- A bomb disposal robot drags objects away by a cord looped over its hand. This part holds the loop.
- It stands in a blind bore in the edge of an aluminium plate, 12.1 mm in diameter and 14 mm deep. Datum: the bore's mouth, with z outward.
- The cord is up to 12 mm thick and must slip on easily, yet stay on when it goes slack.
- Pull: 142 N, from any direction.
- Used outdoors, in rain and mud, and knocked against walls.
- One per robot, 300 a year.

A single bent rod does the job: no joint to work loose, and no edge to cut the cord along its length. The tip is rounded by 2 mm, since the sharp edge of a square end would chafe the cord as the loop slips over it. A 12 mm rod fits the bore and is glued in, 13 mm deep; a set screw in the plate secures it too.

The stem turns through a 20 mm bend, whose top stands 48 mm above the plate, into an arm that reaches 58 mm sideways. The arm drops 5 mm back toward the plate, which leads a cord pulled away from the plate toward the bend. A slack loop must travel 35 mm of straight arm, rounded tip included, to come off. At the tip, 31 mm stay free under the rod, ample for a 12 mm cord.

The worst pull acts square to the line from root to tip, 69 mm long: 142 x 0.069 = 9.8 N m. On a 12 mm rod that is 58 MPa, well within 6061-T4. This temper also takes the bend better than T6 would, but not cold: the rod's outer side stretches by 6 / 20 = 30%, and T4 breaks at about 22%. So the rod must be bent hot, at about 400 °C, then solution-treated, quenched and left to age back to T4.

The part in CadQuery (millimetres):

```python
"""Cord hook."""

import math

import cadquery as cq

HOOK_D = 12
HOOK_STEM = 58
HOOK_ARM = 58
HOOK_R = 20
HOOK_TIP_R = 2

HOOK_TOP = HOOK_STEM - 13
droop = math.atan2(8, HOOK_ARM)
setback = HOOK_R * math.tan((math.pi / 2 + droop) / 2)  # corner to the ends of the bend

hook_path = (
    cq.Workplane("XZ")
    .moveTo(0, -13)
    .lineTo(0, HOOK_TOP - setback)
    .tangentArcPoint(
        (setback * math.cos(droop), HOOK_TOP - setback * math.sin(droop)),
        relative=False,
    )
    .lineTo(HOOK_ARM, HOOK_TOP - 8)
)

hook = (
    cq.Workplane("XY", origin=(0, 0, -13))
    .circle(HOOK_D / 2)
    .sweep(hook_path)
    .edges(">X")
    .fillet(HOOK_TIP_R)  # the loop slips over the tip
)

result = hook
```
